- Holds one free wheel under a pool-floor vacuum and lets it swivel. The floor's drag alone must swing it when travel reverses.
- Datum: swivel axis, floor z 0.
- Swivel bearing: upright 10.25 mm bore in the bowl, from z 49 to z 76. A 2 mm spring clip sits on top of it.
- Wheel: 44 mm diameter, hub 26.8 long, on a 4 mm steel axle with a knurl, 22 above the floor.
- Swing is limited by a 4.3 mm wide slot at 21 mm radius through the 3.5 mm roof above z 49, and by a stop whose face begins at z 52.8. Two of the four sit in a 4.2 mm hole instead, held straight.
- Room below z 49: 40 mm ahead of the axis, 18 behind, 25 to each side.
- Load: 40 N up at the wheel when the full robot stands on the poolside.
- Always wet, chlorinated; 120,000 a year.

Acetal runs well in water against a plain bore and is springy enough to take a pressed axle, so stem, cheeks and peg become one moulding.

The axle lies 12 mm from the stem. That is the lever by which the floor swings the fork; with no offset it would not turn at all. The 40 N load bends the stem with 40 × 12 = 480 N mm, about 5 MPa in its hollow 10 mm section.

A 13 mm collar carries the weight on the roof, so the body stays 0.4 mm clear. Above the bearing a groove 7 mm across, with two flats, keys the clip. The 4 mm peg rises 9 mm above the collar, through the slot and past the foot of the stop.

The cheeks are about 3 mm thick, with 3.95 mm holes that grip the axle. The mould parts along the stem. One slide from below forms the wheel's room and cores the stem, which keeps that thick section from sinking.

The model, in build123d:

```python
"""Fork."""

import math
from build123d import *

DRAFT = math.tan(math.radians(1))
ARCH_Z = 49  # roof of the wheel arches
WHEEL_D = 44
AXLE_Z = WHEEL_D / 2
TRAIL = 12  # axle from the stem: enough for the floor's grip to swing a fork against its stem's friction
FORK_HALF, FORK_FRONT, FORK_BACK, FORK_FOOT, CHEEK = 17, 27, 8.5, 13, 3
AXLE_D = 4
STEM_D, POST_Z, GROOVE_D, GROOVE_FLATS = 10, 76, 7, 5.8
CLIP_T = 2
PEG_D = 4
PEG_R = 21
PEG_H = 9
PLAY = 0.25  # water-lubricated plain bearings
PRESS = 0.05


def outline(points, plane=Plane.XY):
    """A closed wire through corners (x, y) or (x, y, radius) on a plane."""
    at, marks = [Vector(p[0], p[1]) for p in points], []
    for k, corner in enumerate(at):
        r = points[k][2] if len(points[k]) > 2 else 0
        a, b = (at[k - 1] - corner).normalized(), (at[(k + 1) % len(at)] - corner).normalized()
        half = math.radians(a.get_angle(b)) / 2
        marks.append([corner + a * (r / math.tan(half)), corner + (a + b).normalized() * (r / math.sin(half) - r), corner + b * (r / math.tan(half))] if r else [corner])
    edges = []
    for mark, after in zip(marks, marks[1:] + marks[:1]):
        mark = [plane.from_local_coords(p) for p in mark]
        edges += [Edge.make_three_point_arc(*mark)] if len(mark) > 1 else []
        edges.append(Edge.make_line(mark[-1], plane.from_local_coords(after[0])))
    return Wire(edges)


def both_sides(points):
    """Corners on +x, followed by their mirror images."""
    return [*points, *[(-p[0], *p[1:]) for p in points[::-1]]]


def drafted(*wires):
    """A ruled solid through outlines; its flat sides are true planes."""
    faces = Solid.make_loft(wires, ruled=True).faces()
    flat = lambda f: Face(Wire.make_polygon([e @ 0 for e in f.outer_wire().order_edges()]))
    straight = lambda f: f.geom_type == GeomType.BSPLINE and all(e.length - (e @ 1 - e @ 0).length < 1e-6 for e in f.edges()) and f.is_planar
    return Solid(Shell([flat(f) if straight(f) else f for f in faces]))


def turned(points):
    """A solid of revolution about z from corners (r, z) or (r, z, radius)."""
    return Solid.revolve(Face(outline(points, Plane.XZ)), 360, Axis.Z)


def post(x, y, d, root, tip):
    """A drafted boss or core pin, d across at its tip."""
    return Solid.make_cone(d / 2 + DRAFT * abs(tip - root), d / 2, abs(tip - root), Plane((x, y, root), z_dir=(0, 0, tip - root)))


def pin_across(y, z, d, x0, x1):
    return Solid.make_cylinder(d / 2, abs(x1 - x0), Plane((x0, y, z), z_dir=(x1 - x0, 0, 0)))


def slab(x0, x1, y0, y1, z0, z1):
    return Solid.make_box(x1 - x0, y1 - y0, z1 - z0, Plane((x0, y0, z0)))


def along_y(points, y0, y1):
    return Solid.extrude(Face(outline(points, Plane.XZ.offset(-y0))), (0, y1 - y0, 0))


def fork_gap(grow=0):
    """The room between a fork's cheeks."""
    half = FORK_HALF - CHEEK + grow
    return along_y(both_sides([(half + 0.3, FORK_FOOT - 5), (half - 0.4, ARCH_Z - 3.6 + grow, 1.5)]), -FORK_FRONT - 5, FORK_BACK + 5)


def fork_section(x):
    lean = DRAFT * abs(x)
    front, back, top, foot = lean - FORK_FRONT, FORK_BACK - lean, ARCH_Z - 0.4 - lean, FORK_FOOT + lean
    return outline([(front, top), (front + 0.5, AXLE_Z - 2, 6), (-TRAIL - 5, foot, 6), (-TRAIL + 5, foot, 6), (back - 5, AXLE_Z, 6), (back, top - 4), (back, top)], Plane.YZ.offset(x))


groove = POST_Z + PLAY
with BuildPart() as fork:
    add(drafted(fork_section(-FORK_HALF), fork_section(0), fork_section(FORK_HALF)))
    add(fork_gap(), mode=Mode.SUBTRACT)
    r = STEM_D / 2
    add(turned([(0, ARCH_Z - 2), (r + 1.5, ARCH_Z - 2), (r + 1.5, ARCH_Z), (r, ARCH_Z), (r, groove), (GROOVE_D / 2, groove), (GROOVE_D / 2, groove + CLIP_T + 0.1),
                (r, groove + CLIP_T + 0.1), (r, groove + 4), (r - 1, groove + 5), (0, groove + 5)]))  # thrust collar, stem and groove
    add(turned([(0, ARCH_Z - 2), (PEG_D / 2, ARCH_Z - 2), (PEG_D / 2, ARCH_Z + PEG_H - 1), (PEG_D / 2 - 0.6, ARCH_Z + PEG_H), (0, ARCH_Z + PEG_H)]).moved(Pos(0, -PEG_R)))
    with GridLocations(GROOVE_FLATS + 2, 0, 2, 1):  # two flats key the clip
        add(slab(-1, 1, -r, r, groove, groove + CLIP_T + 0.1), mode=Mode.SUBTRACT)
    add(post(0, 0, 3.4, ARCH_Z - 5, groove + 6), mode=Mode.SUBTRACT)
    add(pin_across(-TRAIL, AXLE_Z, AXLE_D - PRESS, -FORK_HALF - 1, FORK_HALF + 1), mode=Mode.SUBTRACT)

result = fork.part
```
